Three square steel tubes telescope to raise a patient's chair. Small pads between them keep the tubes from touching.

- Tube walls are 6 mm thick and have round holes of 10 mm for the pads. The gap to the next tube is 4 mm.
- Ring shims, 20 mm across and typically 0.8 mm thick, go under each pad to take up the tubes' tolerance.
- Worst load is 2.8 kN on one pad, standing still. While sliding, at up to 5 mm/s, it is about 0.8 kN.
- The next tube is lowered over the pads during assembly and must not catch on them.
- Pads must stay in place without access from behind. Greased, indoors.
- 9,600 a year.

Steel tubes at 5 mm/s call for a plain, quiet bearing material, so the pad is acetal. It is a round button that an automatic lathe turns from rod, and one shape serves every place.

The head is 20 mm across and 3 mm thick. With a 0.8 mm shim it fills 3.8 of the 4 mm gap. Its flat face is 17 mm across, or 227 mm², so the worst 2.8 kN presses with 12 MPa.

The rim has a bevel 1.2 mm high and 1.5 wide. The next tube rides up on it instead of catching, and then holds the pad in its hole. A stem of 10.1 mm presses lightly into the 10 mm hole, which keeps the pad there until that tube is on. The stem is 5 mm long, so it never reaches through the 6 mm wall.

CAD program (FreeCAD, mm):

```python
"""Guide pad. All are alike; stock shims under them take up the tubes' tolerance. The next tube rides up the bevel and keeps the pad in its hole."""

import FreeCAD as App
import Part
from FreeCAD import Vector

LEAD_IN = 0.5
STAND_WALL = 6
GLIDE_D = 20
GLIDE_T = 3
GLIDE_SHIM = 0.8
GLIDE_STEM = 10


def spun(points):
    """A solid turned about Z from corners (radius, z)."""
    corners = [Vector(u, 0, v) for u, v in points]
    profile = Part.Face(Part.makePolygon(corners + corners[:1]))
    return profile.revolve(Vector(0, 0, 0), Vector(0, 0, 1), 360)


foot, stem, rim = GLIDE_SHIM + 0.2 - STAND_WALL, GLIDE_STEM / 2 + 0.05, GLIDE_D / 2
result = spun([(0, foot), (stem - LEAD_IN, foot), (stem, foot + LEAD_IN), (stem, 0), (rim, 0), (rim, GLIDE_T - 1.2), (rim - 1.5, GLIDE_T), (0, GLIDE_T)])

Part.show(result)
```
